- Drives the worm wheel of a coater's specimen stage: one set tilts the table, another turns it. The table must stay put when the motor has no current.
- Datum: the gear motor's face and shaft axis.
- Motor shaft: 4 mm, 20 long, with a flat 1.5 from the axis that begins at 3. The motor's pilot stands 1.5 high.
- Wheel: bronze, 30 teeth, module 0.8, pressure angle 20°, 5 wide. Its axis crosses at right angles, 17 in front of the motor's face and 17 to the side of the shaft.
- Ratio 30:1, at up to 900 rpm.
- Room: a 12.5 mm bore, 25 deep. The worm is put on the motor first, and both go in together.
- Load: up to 0.4 N m at the wheel.
- High vacuum, in fluorinated grease; expected friction 0.14.
- 600 a year, two for each coater.

A ratio of 30:1 with 30 teeth calls for a single thread. The centre distance leaves 2 × 17 - 24 = 10 mm for the worm's pitch diameter. Its lead angle then has a tangent of 0.8 / 10 = 0.08, below the expected friction of 0.14, so the wheel can't drive it back.

I turn it from stainless steel 304, cut the thread with a form tool and polish it, since it slides on bronze. At the wheel, 0.4 N m is 33 N on a 12 mm radius, and the worm takes this as thrust.

Thread and hub are both 11.6 mm across, so the worm passes into the 12.5 mm bore with the motor. Between them a 7.8 mm neck, just below the thread's root of 8, gives the tool room to run out. Both thread ends are chamfered at 45° to below the root, which leaves no thin, sharp first turn.

The hub starts 0.5 mm clear of the motor's pilot. Its M3 set screw bears on the shaft's flat.

The model, in build123d:

```python
"""Worm. One start, right hand; its lead angle of 4.6 degrees holds the tilt without current. It runs in PFPE vacuum grease."""

from math import pi, radians, tan
from build123d import *

X = Vector(1, 0, 0)
Z = Vector(0, 0, 1)
CUT = Mode.SUBTRACT


def at(point, way=Z, x_dir=None):
    """The place at a point whose z axis runs along way."""
    return Plane(origin=point, x_dir=x_dir, z_dir=way).location


MODULE = 0.8
WORM_D = 10
PRESSURE_A = 20
WORM_LEAD = pi * MODULE
CASE_FACE = 17
WORM_SCREW_Z = 5
SLIP = 0.02
WORM_ENDS, WORM_NECK, WORM_FOOT, WORM_HUB_Z, MOTOR_SHAFT = (CASE_FACE - 5, CASE_FACE + 6), 7.8, 2, 8, 4
WORM_CHAMFER = (WORM_D - WORM_NECK) / 2 + MODULE  # both ends, to below the root, so that the thread runs out blunt
WORM_BLANK = [(0, WORM_ENDS[0]), (WORM_NECK / 2, WORM_ENDS[0]), (WORM_D / 2 + MODULE, WORM_ENDS[0] + WORM_CHAMFER),
              (WORM_D / 2 + MODULE, WORM_ENDS[1] - WORM_CHAMFER), (WORM_NECK / 2, WORM_ENDS[1]), (0, WORM_ENDS[1])]


def rod(d, z0, z1, places=((0, 0),), mode=Mode.ADD):
    with Locations(*[(x, y, (z0 + z1) / 2) for x, y in places]):
        Cylinder(d / 2, abs(z1 - z0), mode=mode)


def bore(d, z0, z1, places=((0, 0),)):
    rod(d, z0, z1, places, CUT)


def drill(d, points, way, depth, mode=CUT):
    with Locations(*[at(point, way) for point in points]):
        rod(d, 0, depth, mode=mode)


def outline(points, r=0):
    with BuildSketch() as sketch:
        with BuildLine():
            Polyline(*points, close=True)
        make_face()
        if r:
            fillet(sketch.vertices(), r)
    return sketch.sketch


def turn(profile, mode=Mode.ADD):
    """Revolves a closed profile of (radius, z) about z."""
    revolve(Plane.XZ * outline(profile), Axis.Z, mode=mode)


r, flank = WORM_D / 2, tan(radians(PRESSURE_A))
gap = [(r + h, s * (WORM_LEAD / 4 + h * flank)) for h, s in ((-1.25 * MODULE, -1), (1.2 * MODULE, -1), (1.2 * MODULE, 1), (-1.25 * MODULE, 1))]
with BuildPart() as groove:
    with BuildLine():
        Helix(WORM_LEAD, WORM_LEAD, r)
    sweep(Plane.XZ * outline(gap), is_frenet=True)
with BuildPart() as part:
    turn(WORM_BLANK)
    for k in range(-3, 3):
        add(Pos(0, 0, CASE_FACE + k * WORM_LEAD) * groove.part, mode=CUT)
    rod(WORM_NECK, WORM_HUB_Z, WORM_ENDS[0])
    rod(WORM_D + 2 * MODULE, WORM_FOOT, WORM_HUB_Z)
    bore(MOTOR_SHAFT + SLIP, WORM_FOOT, WORM_ENDS[1])
    drill(3, [(0, 0, WORM_SCREW_Z)], X, WORM_D)

result = part.part
```
